This hand screw locks one folding arm of a drone. Its tip presses on a flat pad of the arm's heel; take that pad as height 0.

The screw runs in an M4 × 0.7 thread in aluminium, from 3.2 to 8.2 mm above the pad. A 0.8 mm washer lies on top of the thread's boss. On it stands a wave spring, 4.2 mm bore and 6 mm outside, 4 mm high when free and 1 mm when solid. The spring must keep the screw from shaking loose, yet never stop the tip from reaching the pad. A 3 × 28 mm dowel is pressed across the screw as its handle. Neighbouring screw heads, within the handle's sweep, rise to 9.7 mm.

Fingers apply about 0.4 N m. The heel pushes back with up to 300 N in a landing. The tip must lift 3.5 mm to free the arm, without the screw coming out. Every flight day works it several times. 1,800 a year.

Frequent use in an aluminium thread and a 300 N push on a small tip call for steel. I turn the screw from 42CrMo4 bar, then zinc-plate it and passivate it black.

The hub's face sits 11.5 mm above the tip. With the screw tight, that leaves the spring 2.5 mm high, so 1.5 mm of take-up remains before it goes solid. The tip always clamps first. The hub is 6 mm across, the same as the spring.

The M4 thread is 10.2 mm long. After the 3.5 mm lift it is still engaged over more than 4 mm. Above it a relief, 2.9 mm in diameter and 1.3 mm long, lets the thread run out before the hub. The relief carries the hand torque at 16 × 400 / (π × 2.9³) = 84 MPa.

The dowel's hole is reamed to 2.97 mm for a press fit and lies 17.7 mm above the tip. The bar then clears the nearby screw heads by 6.5 mm, which leaves room for fingertips. Both ends have 0.5 mm chamfers.

The part in CadQuery (millimetres):

```python
"""Lock screw."""

import cadquery as cq

M4 = 4
BODY_GAP = 20
KNUCKLE_R = 3.5
BLOCK_TOP = BODY_GAP - KNUCKLE_R
BOSS_H = 3
HEEL_PAD = 11.3
HUB_D, LOCK_L, LOCK_WASHER = 6, 20.2, (4.3, 9, 0.8)
LOCK_SPRING = (4.2, HUB_D, 2.5)  # 4 free and 1 solid: the screw has 1.5 of take-up left when its tip is on the heel
LOCK_SEAT = BLOCK_TOP + BOSS_H + LOCK_WASHER[2]
LOCK_SHANK = LOCK_SEAT + LOCK_SPRING[2] - HEEL_PAD
LOCK_RELIEF, LOCK_TIP = (2.9, 1.3), 0.5
BAR_HEIGHT = 17.7
BAR_HOLE = 2.97

screw = (
    cq.Workplane("XY")
    .circle(M4 / 2)
    .extrude(LOCK_SHANK - LOCK_RELIEF[1])
    .faces("<Z")
    .edges()
    .chamfer(LOCK_TIP)
    .faces(">Z")
    .workplane()
    .circle(LOCK_RELIEF[0] / 2)
    .extrude(LOCK_RELIEF[1])
    .faces(">Z")
    .workplane()
    .circle(HUB_D / 2)
    .extrude(LOCK_L - LOCK_SHANK)
    .faces(">Z")
    .edges()
    .chamfer(LOCK_TIP)
)
bar_hole = (
    cq.Workplane("YZ", origin=(0, 0, BAR_HEIGHT))
    .circle(BAR_HOLE / 2)
    .extrude(HUB_D, both=True)
)

result = screw.cut(bar_hole)
```
